Please design the removable outer wall of a left shoulder joint. It carries the second bearing of the arm lever. All sizes in mm from the lift axis and the joint's mid-plane: x outward, y forward, z up.

The main housing leaves an opening from z −26 to 51, and the cheek seats against it at x 6.5. Four M3 countersunk screws enter at y −39, z −14, 6, 22 and 42. The bearing is a 698, 19 × 6, starting at x 6.5, loaded with 480 N. A sliding yoke reaches x 8, over y −30.4 to −9 and z 14 to 51.

A 10 mm park bolt slides through at y −16.5, z −2.9; an M4 ball plunger must hold it in either position. A 5 mm bumper pin ends in the cheek at y 1.3, z 43.1. The outer face may reach x 15. It works outdoors. Yearly need: 100.

Two things set the thickness. The bearing needs a 6 mm seat with metal behind it, and the M4 plunger has to lie inside the plate. At 7.5 mm there is 1.5 mm behind the bearing's outer ring and 1.75 mm on each side of the plunger's thread, and the outer face ends at x 14.

The plunger enters from the lower edge and meets the park bolt's reamed bore from below, so nothing stands out at the side. The bumper pin gets a blind hole 3.6 mm deep.

The cheek is milled from 7075, which holds the bearing seat true and takes a small thread. It is 0.05 mm short of the opening at top and bottom, so it slips in with hardly any play. A 1.7 mm recess clears the yoke. Two pockets leave a 2.5 mm skin where nothing bears, which saves weight high on the wearer's shoulder.

The model, in CadQuery:

```python
"""Head cheek left. Outward is -x in the result: the right-hand cheek is drawn with x outward, then mirrored."""

import math
import cadquery as cq

LIFT_AHEAD = 28
LIFT_ABOVE = 42
LIFT = (0, 160)
BUTTON_D = 10
SHEAVE_R = 10
HEAD_T, LEVER_ROOM, YOKE_ROOM, HEAD_BASE, HEAD_ROOF, HEAD_TOP = 28, 13, 16, -26, 51, 58
LEVER_W = 15
BUMPER, BUMPER_REACH = (5, 12, 12), 41  # a rubber sleeve ends the lift
PARK_R = 16.8
PARK_ANGLE = 190
HEAD_OUTLINE = [(-LEVER_W / 2, -LIFT_ABOVE), (-LEVER_W / 2, HEAD_BASE + 2, 2.6), (14, -8, 10), (15, 12, 20), (7.5, HEAD_ROOF), (3, HEAD_TOP, 4), (-48, HEAD_TOP, 6), (-44, -LIFT_ABOVE, 2)]
HEAD_SCREWS, HEAD_REAR = [(-39, -14), (-39, 6), (-39, 22), (-39, 42)], -30.5
HEAD_POCKETS = [(-27, -12.5, 15, 48), (-6, 7.5, 13, 36)]
BEARING = (8, 11.5, 19, 6)  # 698: bore, inner ring, outside, width
YOKE_Y = SHEAVE_R - LIFT_AHEAD
YOKE_Z = 26
YOKE_TRAVEL = 6
YOKE_SIZE = (-12.4, 9, -6, 19)


def polar(r, angle, about=(0, 0)):
    return (about[0] + r * math.cos(math.radians(angle)), about[1] + r * math.sin(math.radians(angle)))


def outline(corners):
    """A polygon; a third number rounds that corner."""
    sketch = cq.Sketch().polygon([c[:2] for c in corners + corners[:1]])
    for corner in corners:
        if len(corner) > 2:
            nearest = cq.selectors.NearestToPointSelector((*corner[:2], 0))
            sketch = sketch.reset().vertices(nearest).fillet(corner[2])
    return sketch.reset()


def panel(y0, y1, z0, z1, x):
    """A block from the middle plane out to x"""
    return cq.Workplane("XY", origin=(0, y0, z0)).box(x, y1 - y0, z1 - z0, centered=False)


BUMPER_AT, PARK_AT = polar((LEVER_W + BUMPER[1]) / 2, LIFT[1], polar(BUMPER_REACH, LIFT[1] - 90)), polar(PARK_R, PARK_ANGLE)
CHEEK_T, PARK_DETENT = (HEAD_T - LEVER_ROOM) / 2, (HEAD_T + LEVER_ROOM) / 4


def head_seats(cheek):
    """The yoke's track and the bearing seats, alike in head and cheek"""
    _, front, low, _ = YOKE_SIZE
    track = panel(HEAD_REAR, YOKE_Y + front + 0.1, YOKE_Z - YOKE_TRAVEL + low, HEAD_ROOF, (YOKE_ROOM + 0.4) / 2)
    cheek = cheek.cut(track.edges("|X").fillet(2.7))
    for pocket in HEAD_POCKETS:
        cheek = cheek.cut(panel(*pocket, (HEAD_T - 5) / 2).edges("|X").fillet(5.2))
    seat = LEVER_ROOM / 2 + BEARING[3]
    cheek = cheek.cut(cq.Workplane("YZ").circle(BEARING[2] / 2).extrude(seat))
    return cheek.cut(cq.Workplane("YZ").circle((BEARING[2] - 4) / 2).extrude(seat + 0.3))


def make_head_cheek_right():
    cheek = (
        cq.Workplane("YZ", origin=(LEVER_ROOM / 2, 0, 0))
        .placeSketch(outline(HEAD_OUTLINE))
        .extrude(CHEEK_T)
        .intersect(panel(-60, 30, HEAD_BASE + 0.05, HEAD_ROOF - 0.05, HEAD_T / 2))
    )
    cheek = head_seats(cheek)

    outside = cq.Workplane("YZ", origin=(HEAD_T / 2, 0, 0))
    # seats of ISO 10642 heads
    cheek = cheek.copyWorkplane(outside).pushPoints(HEAD_SCREWS).cskHole(3.4, 2 * 1.12 * 3, 90)
    # park button, with a lead-in
    cheek = cheek.copyWorkplane(outside).pushPoints([PARK_AT]).cskHole(BUTTON_D, BUTTON_D + 0.6, 90)

    bumper = cq.Workplane("YZ", origin=(LEVER_ROOM / 2, *BUMPER_AT)).circle((BUMPER[0] + 0.1) / 2).extrude(3.6)
    detent = cq.Workplane("XY", origin=(PARK_DETENT, PARK_AT[0], HEAD_BASE)).circle(4 / 2).extrude(PARK_AT[1] - HEAD_BASE - 4)
    return cheek.cut(bumper).cut(detent)


result = make_head_cheek_right().mirror("YZ")
```
